- 40 a year, for a bench machine in a laboratory where liquids may spill.
- Job: the wall round the rear and both sides of the base; it also carries the mains inlet.
- Datum: x, y from the machine's front left corner, z from the floor pan's underside. Outline 1153 × 610, rear corners R15.
- Front skirt: ends at y 65 on both sides.
- Deck: edge 2.5 inside the outline, z 122 to 130, with 1.5 foam to be squeezed to 1.
- Floor pan: M4 nuts 12 inside the outline, at x 66.5, 406.5, 746.5, 1086.5 along the rear and y 110, 520 on each side, reached from below.
- Left side: inlet body 27.1 (y) × 47.1 (z), for an opening of 27.5 × 47.5, at y 200, z 67, with M3 screws 20 either side in y; M12 cable gland at y 300, z 32; M4 earth stud at y 150, z 67.
- Load: plugging and unplugging the mains lead.

Three walls in one piece leave no seam at the rear corners, so I bend a single steel blank into a U. The blank is cut by laser with all its openings, and the finished piece is powder-coated. The inner face round the earth stud is masked and stays bare, since a coat there would insulate the wall from its earth lead.

With the deck's edge 2.5 mm in and 1 mm kept for the foam, the sheet is 1.5 mm thick.

Each wall has its own 20 mm flange under the pan. The side walls are 544 mm long and the left one takes the push of the mains plug, so they are held along their length and not only from the rear. The flanges stop 28 mm from the corners to keep clear of the R15 bends; they are bent before the corners are rolled.

The walls begin at y 66, which leaves a 1 mm seam for the coat and for fitting. The inlet's screws go into clinch nuts, since 1.5 mm of steel holds only three turns of M3. Edges are broken 0.3 mm for the hands.

The part in FreeCAD (millimetres):

```python
"""Rear skirt. Its z counts from the flanges' underside, 1.5 below the floor pan's; the heights in the _AT constants count from the bench, 18 below the pan's."""

import FreeCAD as App
import Part
from FreeCAD import Vector
import math

RIGHT = Vector(1, 0, 0)
LEFT = Vector(-1, 0, 0)
FRONT = Vector(0, -1, 0)
DOWN = Vector(0, 0, -1)
CLEAR = {3: 3.4, 4: 4.5, 5: 5.5, 6: 6.6, 8: 9}
SHEET, BEND_R = 1.5, 1.5  # all covers
EDGE_BREAK = 0.3  # on the cut edges that a hand meets; the large folded covers are brushed to it as flat blanks
CLINCH_HOLE = {3: 4.2, 4: 5.4}


def grid(xs, ys, zs):
    """Every point with one of these x, y and z; each is a number or several."""
    xs, ys, zs = ([v] if isinstance(v, (int, float)) else v for v in (xs, ys, zs))
    return [Vector(x, y, z) for x in xs for y in ys for z in zs]


def pair(half, middle=0):
    return (middle - half, middle + half)


def row(count, pitch, middle=0):
    return [middle + (k - (count - 1) / 2) * pitch for k in range(count)]


LENGTH, DEPTH, CORNER_R = 1153, 610, 15
FOOT_H = 18
SKIRT_Z, SKIRT_H, SKIRT_SEAM, SEAM_GAP = FOOT_H - SHEET, 129.5, 65, 1
SKIRT_FLANGE, SKIRT_EDGE = 20, 12
REAR_SKIRT_SCREWS = grid(row(4, 340, LENGTH / 2), DEPTH - SKIRT_EDGE, 0) + grid((SKIRT_EDGE, LENGTH - SKIRT_EDGE), (110, 520), 0)
REAR_EARTH_AT = Vector(0, 150, 85)
INLET_AT, INLET_CUT, INLET_SCREWS = Vector(0, 200, 85), (27.5, 47.5), grid(0, pair(20), 0)  # IEC C14 with switch and fuse
GLAND_AT = Vector(0, 300, 50)

seam, end = SKIRT_SEAM + SEAM_GAP, 28
foot = BEND_R + SHEET


def drill(way, points, d, depth):
    """Drills for holes in a face that looks this way."""
    return [Part.makeCylinder(d / 2, depth, p, way * -1) for p in points]


def block(inset):
    """The space within the skirt's outline, this far inside it, with round rear corners."""
    height = SKIRT_H - foot
    box = Part.makeBox(LENGTH - 2 * inset, DEPTH - inset - seam, height, Vector(inset, seam, foot))
    corners = [e for e in box.Edges if abs(e.Length - height) < 0.01 and e.CenterOfMass.y > DEPTH - inset - 0.01]
    return box.makeFillet(CORNER_R - inset, corners)


def flange(start, end, inside, height):
    """A flange with broken edges that bends in from the wall's lower edge, between start and end on its outer face."""
    def place(depth, drop):
        return start + inside * depth + DOWN * drop

    def bend(r):
        k = r * math.sqrt(0.5)
        return Part.Arc(place(foot - r, 0), place(foot - k, k), place(foot, r)).toShape()

    leg = Part.makePolygon([place(foot, foot), place(height, foot), place(height, BEND_R), place(foot, BEND_R)])
    top = Part.makeLine(place(SHEET, 0), place(0, 0))
    section = Part.Wire([bend(foot), *leg.Edges, bend(BEND_R), top])
    along = end - start
    solid = Part.Face(section).extrude(along)
    edges = [e for e in solid.Edges
             if abs(e.Length - SHEET) > 0.01
             and (abs(e.Length - along.Length) > 0.01 or (e.CenterOfMass - start).dot(inside) > height - 0.01)]
    return solid.makeChamfer(EDGE_BREAK, edges)


def under_corner(r):
    """The bevel along the wall's lower edge round the left corner, between the flanges; r is the edge's radius there."""
    x, y, leg = CORNER_R - r, DEPTH - end, end - CORNER_R
    b = EDGE_BREAK
    bevel = Part.Face(Part.makePolygon([Vector(x + b, y, foot), Vector(x, y, foot + b), Vector(x - b, y, foot),
                                        Vector(x, y, foot - b), Vector(x + b, y, foot)]))
    centre = Vector(CORNER_R, DEPTH - CORNER_R, 0)
    bend = bevel.translated(Vector(0, leg, 0))
    return [bevel.extrude(Vector(0, leg, 0)),
            bend.revolve(centre, DOWN, 90),
            bend.rotated(centre, DOWN, 90).extrude(Vector(leg, 0, 0))]


inlet, gland, earth = (p - Vector(0, 0, SKIRT_Z) for p in (INLET_AT, GLAND_AT, REAR_EARTH_AT))

# the wall, with the inlet's window
wall = block(0).cut(block(SHEET))
wall = wall.cut(Part.makeBox(SHEET, INLET_CUT[0], INLET_CUT[1], inlet - Vector(0, INLET_CUT[0] / 2, INLET_CUT[1] / 2)))


def is_cut_edge(edge):
    """Whether it runs along the wall's top, its front ends or the window."""
    c = edge.CenterOfMass
    in_window = (c.x < SHEET + 0.01 and abs(c.y - inlet.y) < INLET_CUT[0] / 2 + 0.01
                 and abs(c.z - inlet.z) < INLET_CUT[1] / 2 + 0.01)
    return abs(edge.Length - SHEET) > 0.01 and (c.z > SKIRT_H - 0.01 or c.y < seam + 0.01 or in_window)


wall = wall.makeChamfer(EDGE_BREAK, [e for e in wall.Edges if is_cut_edge(e)])
bevels = under_corner(CORNER_R) + under_corner(CORNER_R - SHEET)
bevels += [b.mirror(Vector(LENGTH / 2, 0, 0), RIGHT) for b in bevels]
wall = wall.cut(bevels)

# flanges that reach under the floor pan
flanges = [
    flange(Vector(end, DEPTH, foot), Vector(LENGTH - end, DEPTH, foot), FRONT, SKIRT_FLANGE),
    flange(Vector(0, seam, foot), Vector(0, DEPTH - end, foot), RIGHT, SKIRT_FLANGE),
    flange(Vector(LENGTH, DEPTH - end, foot), Vector(LENGTH, seam, foot), LEFT, SKIRT_FLANGE),
]
rear = wall.multiFuse(flanges).removeSplitter()

holes = drill(DOWN, REAR_SKIRT_SCREWS, CLEAR[4], SHEET)
holes += drill(LEFT, [inlet + p for p in INLET_SCREWS], CLINCH_HOLE[3], SHEET)
holes += drill(LEFT, [gland], 12.2, SHEET)
holes += drill(LEFT, [earth], 4, SHEET)

result = rear.cut(holes)
Part.show(result)
```
